- One of two rods that keep a cylinder's tool plate from turning. Distances run back from the plate's rear face.
- Plate: aluminium, with a 4 H7 hole that opens to 5 mm in a 60° cone, 7.5 mm ahead of that face. A recess 0.5 mm deep lies in front. The rod must never come loose.
- Bushing: brass, 10 mm long, 5.99 mm bore once pressed in. It lies at 3.5 to 13.5 mm retracted and 38.5 to 48.5 mm extended.
- The hole behind it ends at 71 mm; the rod may not stand out.
- The rods are 36.06 mm apart, and the plate may turn by 0.1° each way.
- Side load: 18.3 N, 8 mm ahead of the plate's rear face, all on one rod at worst.
- Greased, in open shop air. 8,000 a year.

Extended, the rod stands bare in shop air, so it is stainless 304, which needs no plating. It is turned, then shaft and spigot are ground in line.

At 5.95 mm it has 0.04 mm of play in the pressed bushing. That lets the plate turn by 0.02 / 18.03 rad = 0.06° each way, within the 0.1° allowed. The side load bends it with 18.3 N x 46.5 mm / 20.7 mm³ = 41 MPa at the bushing's front end.

The shaft is 58 mm long. At full stroke it fills the bushing and passes it by 9.5 mm; retracted, it ends 13 mm short of the rear.

A 4.02 mm spigot presses into the plate for location. Its end is flared to 5 mm in the cone, so the shoulder and the flare grip the plate between them. The flare's crown rises 0.2 mm into the recess and stays below the tool face. A tapered tail leads into the bushing.

CAD program (FreeCAD, mm):

```python
"""Guide rod."""

import math

import FreeCAD as App
import Part
from FreeCAD import Vector

STROKE = 35
LEAD = 0.5  # lead-in on ends that enter a seal, bushing or seat
CONE = 30  # half angle of seal lead-ins and rivet seats
CONE_SLOPE = math.tan(math.radians(CONE))
PLATE_T = 8
RIVET_HOLE, RIVET_D = 4, 5  # H7, and its seat for the flared guide rod
RECESS = 0.5
BUSH_BORE = 6
GUIDE_D = BUSH_BORE - 0.05  # the press closes the bushing by 0.01; the plate turns under 0.1 degree each way
GUIDE_L = STROKE + 23
GUIDE_SPIGOT = RIVET_HOLE + 0.02  # ground; the hole yields a little and locates it, shoulder and flare hold it
RIVET_CROWN = 0.2


def turned(*outline):
    """A solid revolved about Z, from (diameter, z) corners."""
    points = [Vector(d / 2, 0, z) for d, z in outline]
    section = Part.Face(Part.makePolygon(points + points[:1]))
    return section.revolve(Vector(0, 0, 0), Vector(0, 0, 1), 360)


def cone_depth(small, large):
    return (large - small) / 2 / CONE_SLOPE


def guide_rod(*head):
    """The rod, with its shoulder at z = 0 and the given corners at the front end of its spigot."""
    return turned((0, -GUIDE_L), (GUIDE_D - 2 * LEAD * CONE_SLOPE, -GUIDE_L), (GUIDE_D, LEAD - GUIDE_L), (GUIDE_D, 0), (GUIDE_SPIGOT, 0), *head)


top = PLATE_T - RECESS

result = guide_rod((GUIDE_SPIGOT, top - cone_depth(GUIDE_SPIGOT, RIVET_D)), (RIVET_D, top), (RIVET_HOLE, top + RIVET_CROWN), (0, top + RIVET_CROWN))
Part.show(result)
```
